Users look into our incubator through an inner pane that keeps the warm air in. Measure from the chamber's centre, x toward the hinges, y up, and depth forward from the front frame.

The gasket's outer edge runs at x = ±240, y = ±296 mm, and the pane's inner face shuts at a depth of 10. The hinge axis is at x = 259. Clamps hold both corners there, seating at x = 259 and y = ±300, each with two fixings in 6 mm sleeves at x = 246, y = ±247 and ±266. The latch's 8 mm spindle and peg pass through at x = -189 and -167, y = 0, under a closed cap.

The keeper's lip starts at x = -245, with its underside at a depth of 20; the latch needs 5 mm below it. A rest block's top is at y = -301.

Inside it is up to 60 °C and moist, outside at room temperature. Expect knocks from flasks, 70% ethanol, and 50 N pressed down on the open edge. 2,000 a year.

The pane has to be clear, flat and safe if a flask hits it, so it is toughened soda-lime glass. Toughening also helps it stand 60 °C on one side and the room on the other. The depth left beside the latch allows 5 mm, and I use all of it for stiffness. The pane weighs 0.502 x 0.600 x 0.005 x 2500 = 3.8 kg.

It measures 502 x 600 mm. The free edge, at x = -243, covers the gasket by 3 mm and passes the keeper's lip by 2 mm. Top and bottom cover it by 4 mm, and the lower edge clears the rest by 1 mm.

Toughened glass can't be drilled, so all six holes are made first. The four hinge holes are 6 mm and keep 10 mm, two thicknesses, to the edge. They lie outside the gasket, so they can't leak. The two latch holes are 9 mm, to pass the 8 mm spindle and peg with some play.

The free corners have 15 mm radii, since hands pass them. The hinge corners stay square to seat in the clamps.

The part in build123d (millimetres):

```python
"""Glass door. x as when shut, z out of its inner face."""

from build123d import *

GLASS_T, GLASS_OFF, GLASS_H, GLASS_EDGE, GLASS_R = 5, 10, 600, -243, 15
GLASS_PIVOT = (259, -GLASS_OFF - GLASS_T / 2)
SHOE_HOLES = [(-13, -34), (-13, -53)]
GLASS_SLEEVE = 6
LATCH_X = -189
SPINDLE = 8
PEG_R = 22
GLASS_HOLES = [(LATCH_X + x, 0, SPINDLE + 1) for x in (0, PEG_R)] + [(GLASS_PIVOT[0] + x, s * (GLASS_H / 2 + y), GLASS_SLEEVE) for s in (-1, 1) for x, y in SHOE_HOLES]
CUT = Mode.SUBTRACT


def holes(points, d):
    with BuildSketch() as pattern:
        with Locations(*points):
            Circle(d / 2)
    return pattern.sketch


with BuildPart() as glass:
    with BuildSketch() as pane:
        with Locations((GLASS_EDGE, 0)):
            Rectangle(GLASS_PIVOT[0] - GLASS_EDGE, GLASS_H, align=(Align.MIN, Align.CENTER))
        fillet(pane.vertices().group_by(Axis.X)[0], GLASS_R)
        for x, y, d in GLASS_HOLES:
            add(holes([(x, y)], d), mode=CUT)
    extrude(amount=GLASS_T)

result = glass.part
```
